- Shields the underside of a laser scanner that lies on its back at the front of a vineyard robot, where shoots and canes strike it from below.
- Datum: the scanner's base, and its long axis.
- Scanner: 156 mm long. The first 100 mm is a body with a flat back, 90 mm wide and 50 mm from the axis. The rest is a round plastic head of 86 mm, the part at risk.
- Threads in the flat back: four M5, 10 mm deep, at 18 and 68 mm from the base and 30 mm either side of the axis.
- View: 270 degrees round the axis. Only the 90 degrees centred on the back are blind, and the guard must stay within them.
- The mounting bracket's two sides stand 90 mm apart along the body.
- Rain and sun. 20 a year.

The blind sector sets the width. At 50 mm from the axis a 90 degree sector is 100 mm wide, and the bracket allows 90. I make the guard 86 mm: its edges lie 41 degrees off the centre line, inside the permitted 45, and it slips between the bracket's sides with 2 mm each way.

A flat plate is enough, as the body's back is flat and the guard only has to run on past it under the head. It begins 6 mm from the base and ends at 148 mm, covering all but the last 8 mm of the head along its middle. The two corners there have a 30 mm radius, so canes slide off instead of hooking. The price is that the cover narrows from 118 mm on, to 26 mm at its end, and leaves the head's sides bare there.

It is laser cut from 3 mm 5052, tumbled to take off sharp edges and anodised against weather. Four 5.5 mm holes match the scanner's threads.

CAD program (FreeCAD, mm):

```python
"""Scanner guard. x runs along the scanner from its base, and y = 0 is in line with its axis; z = 0 is the guard's outer face, 53 mm from that axis."""

import FreeCAD as App
import Part
from FreeCAD import Vector

SHEET = 3
SCANNER_R = 45
SCANNER_L = 156
SCANNER_BACK_TAPS = [(y, z) for y in (-30, 30) for z in (18, 68)]
CLEAR = {3: 3.4, 4: 4.5, 5: 5.5, 6: 6.6, 8: 9}
Z = Vector(0, 0, 1)


def drill(shape, d, points, way, depth):
    return shape.cut([Part.makeCylinder(d / 2, depth, Vector(*p), way) for p in points])


def upright_edges(shape, x):
    return [e for e in shape.Edges if e.BoundBox.ZLength > SHEET / 2 and abs(e.CenterOfMass.x - x) < 0.01]


length = SCANNER_L - 14
width = 2 * SCANNER_R - 4
guard = Part.makeBox(length, width, SHEET, Vector(6, -width / 2, 0))
guard = guard.makeFillet(30, upright_edges(guard, 6 + length))
guard = guard.makeFillet(4, upright_edges(guard, 6))
guard = drill(guard, CLEAR[5], [(z, y, 0) for y, z in SCANNER_BACK_TAPS], Z, SHEET)

result = guard
Part.show(result)
```
